At the front of a welding torch, the nozzle must stay electrically apart from the neck's metal jacket. This part fills and covers the gap between them.

Distances run forward from the jacket's end. The jacket is 18 mm outside and 15 mm inside. Through it comes an insulating sleeve, 15 mm outside, that ends at 2 mm. An insulating nozzle seat screws on from the front; its flange is 21 mm across and should come to rest at 2 to 4 mm, clamping your part against the jacket. The nozzle, also 21 mm across, begins at 4 mm.

Spatter lands here and must neither stick nor bridge the gap. It gets hot, but the worst heat is 80 mm further forward. The part may be changed with the nozzle seat. We build 1,200 torches a year.

Spatter that sticks would in time bridge a 4 mm gap, so the surface matters most. PTFE sheds spatter, insulates and stands the heat this far back. It is soft, so the shape must hold it without thread or glue.

A 2 mm web is shut in between the jacket's end and the seat's flange. Its 15.2 mm bore just clears the sleeve. As the web is trapped on both faces, it cannot come off even if it creeps a little.

From the web a skirt runs 3 mm back over the jacket, bored 18.2 mm, and another 2 mm forward over the seat's flange, bored 21.2 mm. They hide both joints, so spatter finds no straight way in. The outside is 24 mm, which leaves 1.4 mm of wall in the thinner skirt. The ring is 7 mm long and is turned from bar, so it needs no mould.

The part in FreeCAD (millimetres):

```python
"""Nozzle insulator. z runs forward from the neck's nominal end; the jacket's end lies at z = 8."""

import FreeCAD as App
import Part
from FreeCAD import Vector


def edged(profile, size):
    """The profile with a chamfer on every square outside corner."""
    corners = []
    for before, corner, after in zip(profile[-1:] + profile, profile, profile[1:] + profile[:1]):
        a, b = (before - corner).normalize(), (after - corner).normalize()
        outside = a.cross(b).y > 0
        corners += [corner + a * size, corner + b * size] if outside else [corner]
    return corners


def turn(profile, size):
    """Revolves a profile (radius, height), its edges chamfered."""
    corners = edged([Vector(r, 0, z) for r, z in profile], size)
    face = Part.Face(Part.makePolygon(corners + corners[:1]))
    return face.revolve(Vector(0, 0, 0), Vector(0, 0, 1), 360)


NECK_D = 18
NECK_SLEEVE_END = 10
NECK_JACKET_END = 8
NOZZLE_INSULATOR = [(NECK_D / 2 + 0.1, 5), (12, 5), (12, 12), (10.6, 12), (10.6, NECK_SLEEVE_END), (7.6, NECK_SLEEVE_END), (7.6, NECK_JACKET_END), (NECK_D / 2 + 0.1, NECK_JACKET_END)]

result = turn(NOZZLE_INSULATOR, 0.3)
Part.show(result)
```
